Two frames of a toy robot are hinged together and must open and shut between about 65 and 100 degrees as a crank turns; this part connects the crank to the second frame. From the hinge, the crank axis is 26.5 mm along the first frame and a 2 mm cross shaft is 19 mm along the second. The crank carries a 2 mm steel pin at 5 mm throw. The pin stands 10 mm out of the crank's face, and that length must also hold a soft bush, 5.6 mm across and 3 mm long, on each side of this part. It pulls and pushes with up to 22 N and rocks about 100 times a minute, dry and indoors. There is one on each side of the robot, 100,000 a year.

The distance between the holes decides where the swing lies. At 30.5 mm, crank and link in line give 25.5 and 35.5 mm between crank axis and cross shaft, and with sides of 26.5 and 19 mm that is 66 and 101 degrees.

A flat bar is enough, so it is laser-cut from 2.5 mm plywood without a tool. With two 3 mm bushes it takes 8.5 mm of the pin's 10, which leaves room for end play.

Both ends are round and the bar is 10.3 mm wide, so the 5.6 mm bushes bear fully on wood. Beside each 2.25 mm hole 4 mm remains, and 22 N over the two sides is 1.1 MPa. In the hole the 2 mm pin presses with 22 / (2 × 2.5) = 4.4 MPa, low enough to run directly in the wood. The bar is symmetrical, so it fits either way round.

CAD program (FreeCAD, mm):

```python
"""Link."""

import FreeCAD as App
import Part
from FreeCAD import Vector

LINK_PITCH = 30.5
PLY = 2.5
RUN_HOLE = 2.25
LINK_W = 10.3

r = LINK_W / 2
outline = Part.Wire([
    Part.LineSegment(Vector(0, -r, 0), Vector(LINK_PITCH, -r, 0)).toShape(),
    Part.Arc(Vector(LINK_PITCH, -r, 0), Vector(LINK_PITCH + r, 0, 0), Vector(LINK_PITCH, r, 0)).toShape(),
    Part.LineSegment(Vector(LINK_PITCH, r, 0), Vector(0, r, 0)).toShape(),
    Part.Arc(Vector(0, r, 0), Vector(-r, 0, 0), Vector(0, -r, 0)).toShape(),
])
link = Part.Face(outline).extrude(Vector(0, 0, PLY))

for x in (0, LINK_PITCH):
    link = link.cut(Part.makeCylinder(RUN_HOLE / 2, PLY + 2, Vector(x, 0, -1)))

result = link
Part.show(result)
```
